This plate closes the back of a hollow motor in a robot joint, holds the shaft's rear bearing and carries the brake. Distances are from the motor case's rear face, plus toward the back.
- Motor case: 60 mm bore, 69.5 mm outside, four M2.5 threads on 65 mm from 20°. Its windings, open inside to 38 mm, end at −2.5 mm.
- Bearing: 17 × 26 × 5 mm, from −3 to 2 mm. Behind it a 1 mm spring washer presses with about 100 N, and the outer ring must be free to slide.
- Shaft: 16.5 mm where it leaves.
- Brake, 48 mm across: three M2.5 screws on 41 mm from 60°, 5 mm deep; 0.7 N m.
- Four M2.5 standoffs on 54 mm from 45°, studs 3.5 mm long.
- Motor leads leave at 180°, in a way 12 mm wide. The whole passes a 70 mm bore.
- 3,000 a year; dry inside.

The rear bearing must line up with the motor's bore, so its seat and the locating spigot are turned together, from 6061-T6. The holes and the lead notch follow.

The spigot is 59.96 mm across and 2 mm long, and stops 0.5 mm short of the windings. The bearing reaches further forward, so a 31 mm boss carries its seat inside the windings' 38 mm opening. That saves length: the whole plate is 7.5 mm deep.

The seat is 26.01 mm, a sliding fit for the outer ring. A 1 mm lip with a 22 mm hole backs the spring washer and clears the shaft.

The rim is 4 mm thick and 69.5 mm across, which leaves 0.25 mm all round in the 70 mm bore. With the spigot, the brake and standoff threads get 6 mm of metal. The brake's 0.7 N m puts only 0.7/0.0205/3 = 11 N on each screw. The 12 mm notch is cut through the rim alone, so the spigot stays whole.

CAD program (OpenSCAD, mm):

```openscad
// Large rear plate. The motor case's rear face, from which the brief measures, lies at z = 90; +z points to the back.

$fn = 96;
eps = 0.01;

SLIP = 0.04;
FLOAT = 0.01;
LEAD = 0.5;                             // lead-in chamfer
CLEAR = 2.9;                            // M2.5
CARRIER_WALL = 5;
CARRIER_RELIEF = 0.5;
REAR_BEARING = [17, 26, 5, 19.9];       // 6803: bore, outside, width, inner ring
REAR_LIP_D = 22;
REAR_LIP = 1;
REAR_BOSS = 31;
PLATE_T = 4;
PLATE_SPIGOT = 2;
SPRING_H = 1;
PLATE_SCREWS = 4;
PLATE_ANGLE = 20;
LEAD_NOTCH = 12;
NOTCH_ROUND = 2.5;
BRAKE_CIRCLE = 41;
BRAKE_SCREWS = 3;
BRAKE_ANGLE = 60;
POST_CIRCLE = 54;
POST_ANGLE = 45;

// 60 mm motor
stator_d = 60;
carrier_d = stator_d + 2 * CARRIER_WALL;
plate_z = 90;
plate_circle = stator_d + CARRIER_WALL;
brake_z = plate_z + PLATE_T;
rear_z = brake_z - REAR_LIP - SPRING_H - REAR_BEARING[2];

function toward(from, to) = (to - from) / norm(to - from);
function point(corner) = [corner[0], corner[1]];

// A closed profile of [r, z] or [r, z, chamfer] as plain points.
function outline(profile) =
    let (n = len(profile))
    [for (i = [0 : n - 1])
        let (
            corner = profile[i],
            at = point(corner),
            before = point(profile[(i + n - 1) % n]),
            after = point(profile[(i + 1) % n])
        )
        each len(corner) == 2
            ? [at]
            : [at + corner[2] * toward(at, before), at + corner[2] * toward(at, after)]];

// Holes on a bolt circle, down from the rear face.
module hole_circle(diameter, count, start, d, depth) {
    for (k = [0 : count - 1])
        rotate([0, 0, start + 360 * k / count])
            translate([diameter / 2, 0, brake_z - depth - eps])
                cylinder(d = d, h = depth + 2 * eps);
}

module rear_plate_profile() {
    nose = plate_z - PLATE_SPIGOT;
    pilot = (stator_d - SLIP) / 2;
    rim = (carrier_d - CARRIER_RELIEF) / 2;
    seat = (REAR_BEARING[1] + FLOAT) / 2;
    boss_z = rear_z - LEAD;
    floor_z = brake_z - REAR_LIP;

    polygon(outline([
        [seat, boss_z, LEAD],
        [REAR_BOSS / 2, boss_z, 0.3],
        [REAR_BOSS / 2, nose],
        [pilot, nose, LEAD],
        [pilot, plate_z],
        [rim, plate_z, 0.3],
        [rim, brake_z, 0.3],
        [REAR_LIP_D / 2, brake_z, 0.3],
        [REAR_LIP_D / 2, floor_z],
        [seat, floor_z]
    ]));
}

module lead_notch() {
    length = 3 * CARRIER_WALL;
    translate([-stator_d / 2 - 0.5 - length, -LEAD_NOTCH / 2, plate_z - eps])
        linear_extrude(PLATE_T + 2 * eps)
            offset(r = NOTCH_ROUND)
                translate([NOTCH_ROUND, NOTCH_ROUND])
                    square([length - 2 * NOTCH_ROUND, LEAD_NOTCH - 2 * NOTCH_ROUND]);
}

through = PLATE_T + PLATE_SPIGOT;

difference() {
    rotate_extrude($fn = 360) rear_plate_profile();
    hole_circle(plate_circle, PLATE_SCREWS, PLATE_ANGLE, CLEAR, through);
    hole_circle(POST_CIRCLE, 4, POST_ANGLE, 2.5, through);
    hole_circle(BRAKE_CIRCLE, BRAKE_SCREWS, BRAKE_ANGLE, 2.5, through);
    lead_notch();
}
```
